On top of a racing quadcopter, a 5.8 GHz antenna of thin copper leaves stands on an upright cable 3.6 mm across, and this piece closes its cover from below and fixes the cover to the cable. Heights are from the seam with the upper half, which is 32.6 mm outside and 30.2 mm inside: the leaves hang to 0.8 mm below the seam at about 11 mm radius, and an action camera may stand within 5 mm of the cable's axis from 5 mm below the seam downward. A crash at about 150 g makes the 4 g head pull with 6 N; it sees dew and sun, must let radio waves through, and is needed 4,000 times a year.

ABS lets 5.8 GHz through, moulds thin and welds to a cover half of the same plastic, so the closed head needs no screws near the antenna.

The floor is 1.2 mm thick, with its inner face 1.3 mm below the seam. The leaves clear it by 0.5 mm. Its underside lies 2.5 mm below the seam, well above the action camera.

From there a neck 6.4 mm across runs down to 8 mm below the seam, slim enough to pass beside the camera. With the floor it gives 6.7 mm of bore on the cable. Glued all round, that is π × 3.6 × 6.7 = 76 mm², so the 6 N pull is under 0.1 MPa. The bore is 3.7 mm, which leaves a thin film for the glue.

A lip 1.5 mm high stands inside the seam, 0.08 mm clear of the upper half all round, and centres it for welding. A flat seam face beside it would weld poorly by ultrasound, so a pointed ridge 0.3 mm high and 0.6 mm wide at its foot runs all round this face, under the middle of the upper half's 1.2 mm wall, and melts into the joint.

The part in OpenSCAD (millimetres):

```openscad
// Dome base. Its z is measured from the ground under the quadcopter, which puts the seam at z = 92.

$fn = 180;

STEM_D = 3.6;
DOME_D = 32.6;
DOME_SEAM = 92;
DOME_T = 1.2;
DOME_FLOOR = 89.5;
NECK_D = 6.4;
NECK_Z = 84;
LIP_H = 1.5;
RIDGE_H = 0.3;  // melts in the ultrasonic weld; its point is 90 degrees

ARC_STEPS = 16;

function xy(c) = [c[0], c[1]];
function unit(v) = v / norm(v);

// The arc of radius q that rounds corner p between its neighbours a and b.
function corner_arc(a, p, b, q) =
    let (
        u = unit(a - p),
        v = unit(b - p),
        half = acos(u * v) / 2,
        centre = p + unit(u + v) * q / sin(half),
        start = p + u * q / tan(half) - centre,
        sweep = (cross(-u, v) > 0 ? 1 : -1) * (180 - 2 * half)
    )
    [for (i = [0:ARC_STEPS])
        let (t = sweep * i / ARC_STEPS)
        centre + [start[0] * cos(t) - start[1] * sin(t),
                  start[0] * sin(t) + start[1] * cos(t)]];

// A polygon through [x, y] or [x, y, corner radius].
module rounded(corners) {
    n = len(corners);
    polygon([for (i = [0:n - 1])
        let (c = corners[i])
        each len(c) > 2
            ? corner_arc(xy(corners[(i + n - 1) % n]), xy(c), xy(corners[(i + 1) % n]), c[2])
            : [c]]);
}

// A round piece, from the [radius, z] corners of its half section.
module turned(corners) {
    rotate_extrude() rounded(corners);
}

r = DOME_D / 2;
bore = (STEM_D + 0.1) / 2;
neck = NECK_D / 2;
lip = DOME_D / 2 - DOME_T - 0.08;
inside = DOME_FLOOR + DOME_T;
ridge = r - DOME_T / 2;  // under the middle of the upper half's wall

turned([
    [bore, NECK_Z],
    [neck - 0.2, NECK_Z],
    [neck, DOME_FLOOR, 0.8],
    [r - 0.6, DOME_FLOOR, 2],
    [r, DOME_SEAM],
    [ridge + RIDGE_H, DOME_SEAM],
    [ridge, DOME_SEAM + RIDGE_H],
    [ridge - RIDGE_H, DOME_SEAM],
    [lip, DOME_SEAM],
    [lip - 0.1, DOME_SEAM + LIP_H],
    [lip - 1, DOME_SEAM + LIP_H],
    [lip - 1.2, inside, 1],
    [bore + 0.08, inside]
]);
```
